This pinion passes the torque of one servo wheel on to the next. Heights are from the top of the fixed post that it rests on.

- It turns on a hardened pin, Ø1.97 mm; a bush above it begins at 4.95. Total end float: 0.15.
- From 0.05 to 2.25 it sits in the hub of its own wheel, Ø6.8 outside, and must not slip there.
- It drives a wheel of 48 teeth, module 0.3, 20°, shift −0.5, 9.3 mm away, with its face from 2.65 to 4.85.
- At stall: 0.22 N·m, about 105 N at the teeth. Speed 1,650 rpm, greased.
- Bores under 3 mm cannot be ground here after hardening.
- 5,000 pieces a year.

Fourteen teeth follow from 2 × 9.3 / 0.3 − 48. A shift of +0.5 avoids undercut and thickens the roots, which carry 105 N on a 2.2 mm face.

A hob cannot run out against a wheel that sits only 0.4 mm from the working teeth. So the pinion is a separate piece, hobbed over its whole 4.8 mm length. Over the lower 2.2 mm the teeth are turned down from 5.1 to 4.6. They then key into a matching hole in the hub, which drives by shape.

The bore is reamed to 2.0 before hardening. The 0.03 on the pin allows for what hardening does to it, since it can't be ground. About 0.87 mm of steel is left under the tooth roots. 16MnCr5 is case-hardened for wear, and a 0.3 chamfer on the upper tooth ends leads the next wheel into mesh.

The part in CadQuery (millimetres):

```python
"""Pinion B. Its lower end is z = 0, which lies 0.05 above the top of the post."""

from math import acos, cos, pi, radians, sin, tan
import cadquery as cq


class PINION_B:
    module = 0.3
    teeth = 14
    shift = 0.5
    backlash = 0.015


PRESSURE_ANGLE = 20


def tip_d(gear):
    return gear.module * (gear.teeth + 2 + 2 * gear.shift)


def root_d(gear):
    return tip_d(gear) - 4.5 * gear.module


MOTOR_Z = 23.2
OUTER_BORE = 2
LOWER_BUSH_L = 1.6
END_PLAY = 0.05
GAP = 0.4
LEAD_IN = 0.3
STUB_A_D = 4.6
A_FACE = 1
B_FACE = 1.2
OUT_FACE = 3.8
C_FACE = 2.2
STUB_B_L = 2.2
A_Z = MOTOR_Z + LOWER_BUSH_L + END_PLAY
B_Z = A_Z + A_FACE + GAP
OUT_Z = B_Z + B_FACE + GAP
C_Z = OUT_Z + OUT_FACE + GAP
HUB_BORE_H = 3.2
PINION_B_L = C_Z + C_FACE - B_Z - HUB_BORE_H


def polar(r, angle):
    return r * cos(angle), r * sin(angle)


def teeth(gear):
    """Involute teeth as a hob leaves them, with one tooth on +X."""
    alpha, pitch = radians(PRESSURE_ANGLE), 2 * pi / gear.teeth
    base, tip, root = gear.module * gear.teeth / 2 * cos(alpha), tip_d(gear) / 2, root_d(gear) / 2
    foot = root + gear.module / 4
    middle = (max(foot, base) + tip) / 2

    def half(r):
        roll = acos(min(base / r, 1))
        return (pi / 2 + 2 * gear.shift * tan(alpha) - gear.backlash / gear.module) / gear.teeth + tan(alpha) - alpha - tan(roll) + roll

    outline = cq.Workplane("XY").moveTo(*polar(foot, -half(foot)))
    for k in range(gear.teeth):
        at = k * pitch
        outline = (
            outline
            .threePointArc(polar(middle, at - half(middle)), polar(tip, at - half(tip)))
            .threePointArc(polar(tip, at), polar(tip, at + half(tip)))
            .threePointArc(polar(middle, at + half(middle)), polar(foot, at + half(foot)))
            .threePointArc(polar(root, at + pitch / 2), polar(foot, at + pitch - half(foot)))
        )
    return outline.close()


def tip_chamfer(r, z):
    """What a lead-in takes off the ends of teeth whose tips lie on r."""
    return (
        cq.Workplane("XZ")
        .polyline([(r - LEAD_IN, z), (r + LEAD_IN, z - 2 * LEAD_IN), (r + LEAD_IN, z)])
        .close()
        .revolve(360, (0, 0), (0, 1))
    )


gear = PINION_B
length = PINION_B_L
bore = OUTER_BORE
stub_d = STUB_A_D
stub_l = STUB_B_L

result = (
    teeth(gear)
    .extrude(length)
    .cut(cq.Workplane("XY").circle(tip_d(gear)).circle(stub_d / 2).extrude(stub_l))
    .cut(tip_chamfer(tip_d(gear) / 2, length))
    .cut(cq.Workplane("XY").circle(bore / 2).extrude(length))
)
```
